Two door leaves of an outdoor machine house meet with a 4 mm gap. Seals along the sill and the head press on both leaves' inner faces and would leak where they cross that gap. This part fills it.

- It sits on the edge of the right leaf, which is shut first. That edge is flat, 40.5 mm deep and 1956 mm high.
- Datum: the leaves' inner face. The filling must be flush with it, over the full height.
- The left leaf shuts second, from outside. Its hinge axis is 951 mm from its free edge and 68.5 mm outside the inner face, so its inner corner swings in an arc and passes closer than 4 mm.
- It must not be torn off or rolled up by that corner, and needs no more than a hand's push.
- Rain, sun, -34 to 45 °C.
- 60 a year.

The difficulty is the left leaf's inner corner. Its radius about the hinge is 954 mm, so 18 mm before it is shut the gap is only 2.9 mm. A plain 5 mm strip would meet it there with a square shoulder.

I make the profile a wedge instead. It is 18 mm deep and begins on the outside with a lip of 1.25 mm, which the corner clears. Over the next 8 mm it rises to 5 mm, so the corner slides up a ramp and presses the rubber against its glued base.

At rest the 5 mm are squeezed to 4. In passing they are squeezed by up to 1.7 mm, so the thick part is hollow, with 2.5 mm of free depth inside walls of 1.25 mm.

The side toward the room is flat and nearly square, with a 0.5 mm edge.  The material is EPDM for weather and frost. It must be a sponge grade, because the corner also squeezes the solid ramp by over 1 mm along the whole height; dense rubber is some ten times as stiff, too much for a hand. It is extruded and cut to the leaf's 1956 mm.

CAD program (CadQuery, mm):

```python
"""Meeting gasket. A hollow wedge on the right leaf's edge. It fills the gap between the leaves, so that the sill and head gaskets bear all along.
Drawn lying on its glued face, z = 0. The leaves' inner face is x = 0, with x toward the outside; y runs up the leaf from its foot"""

import cadquery as cq

OPENING_H = 1970
SILL_GAP = 10
HEAD_GAP = 4
MEETING_SEAL, MEETING_RAMP, MEETING_WALL = (18, 5), 8, 1.25

(w, h), wall, length = MEETING_SEAL, MEETING_WALL, OPENING_H - HEAD_GAP - SILL_GAP

part = (
    cq.Workplane("XZ")
    .polyline([(0, 0), (w, 0), (w, wall), (w - MEETING_RAMP, h), (0, h)])
    .close()
    .extrude(-length)
)
part = part.edges("|Y").edges(">Z").edges(">X").fillet(4)
part = part.edges("|Y").edges("<X").edges(">Z").fillet(0.5)

hollow = (
    cq.Workplane("XY")
    .box(w - MEETING_RAMP - wall, length, h - 2 * wall, centered=False)
    .edges("|Y")
    .fillet(1)
    .translate((wall, 0, wall))
)

result = part.cut(hollow)
```
